- Function: return cold R134a vapour from an evaporator to the compressor below it, in the rear bay of an incubator.
- Datum: the end of the compressor's suction stub, a 6.35 mm tube that points level to the rear.
- The evaporator's outlet tube, also 6.35 mm outside, ends 357 mm straight above the datum and points the same way. Both joints are brazed 8 mm deep.
- A 2.2 mm capillary with warm liquid runs up beside the line, 35 mm behind the datum. It runs straight from 198 mm above the datum to below it, and is to be soldered to the line so that the vapour cools the liquid.
- The compressor shakes on rubber mounts; the evaporator is fixed.
- Pressure is at most 16 bar.
- The line gets foam lagging, 24 mm across. The rear cover is 90 mm behind the datum.
- 400 are needed each year.

Both tubes to be joined point to the rear, one above the other, so the line is a tall U: a short leg at each end and a long upright between them. It is bent from one piece of copper tube, with no joints but the two at its ends.

The tube is 7.94 mm outside with a 0.75 mm wall. Its 6.44 mm bore slips over both 6.35 mm ends with a gap of about 0.04 mm all round, right for brazing, so no end has to be widened.

The upright stands 35 mm behind the joints, in line with the capillary. The two touch along 178 mm of straight tube, where they are soldered together. The bends have a 20 mm radius, and 15 mm of straight tube remains between each bend and its joint, which keeps the sockets round.

The long upright also gives way when the compressor shakes. For 1 mm of sideways movement it sees about 6 × 120,000 × 1 × 3.97 / 357² = 22 MPa.

CAD program (OpenSCAD, mm):

```openscad
// Suction line, placed as in the incubator: z points up and the rear lies toward -y.
// The brief's datum, the end of the suction stub, is at (SUCTION_X, STUB_Y, SUCTION_Z) = (-170, 40, 120).

$fn = 96;

AIR_Z = 402;
TUBE_D = 7.938;
TUBE_WALL = 0.75;
TUBE_PITCH = 30;
SOCKET = 8;
TUBE_Z = [for (k = [0:5]) TUBE_PITCH * (k - 2.5)];
SUCTION_X = -170;
SUCTION_Y = 5;
STUB_Y = 40;
SUCTION_Z = 120;
EVAP_OUT = AIR_Z + TUBE_Z[5];
BEND_R = 20;
eps = 0.01;

// The straights and arcs of the bent tube, as a solid rod; over lengthens its two ends.
module rod(d, over = 0) {
    bend_y = SUCTION_Y + BEND_R;

    // ends
    for (z = [EVAP_OUT, SUCTION_Z])
        translate([SUCTION_X, bend_y - eps, z])
            rotate([-90, 0, 0])
                cylinder(d = d, h = STUB_Y + SOCKET - bend_y + eps + over);

    // upright
    translate([SUCTION_X, SUCTION_Y, SUCTION_Z + BEND_R - eps])
        cylinder(d = d, h = EVAP_OUT - SUCTION_Z - 2 * BEND_R + 2 * eps);

    // bends: height of the centre, start angle
    for (b = [[EVAP_OUT - BEND_R, 90], [SUCTION_Z + BEND_R, 180]])
        translate([SUCTION_X, bend_y, b[0]])
            rotate([90, 0, 90])
                rotate([0, 0, b[1]])
                    rotate_extrude(angle = 90)
                        translate([BEND_R, 0])
                            circle(d = d);
}

difference() {
    rod(TUBE_D);
    rod(TUBE_D - 2 * TUBE_WALL, over = 1);
}
```
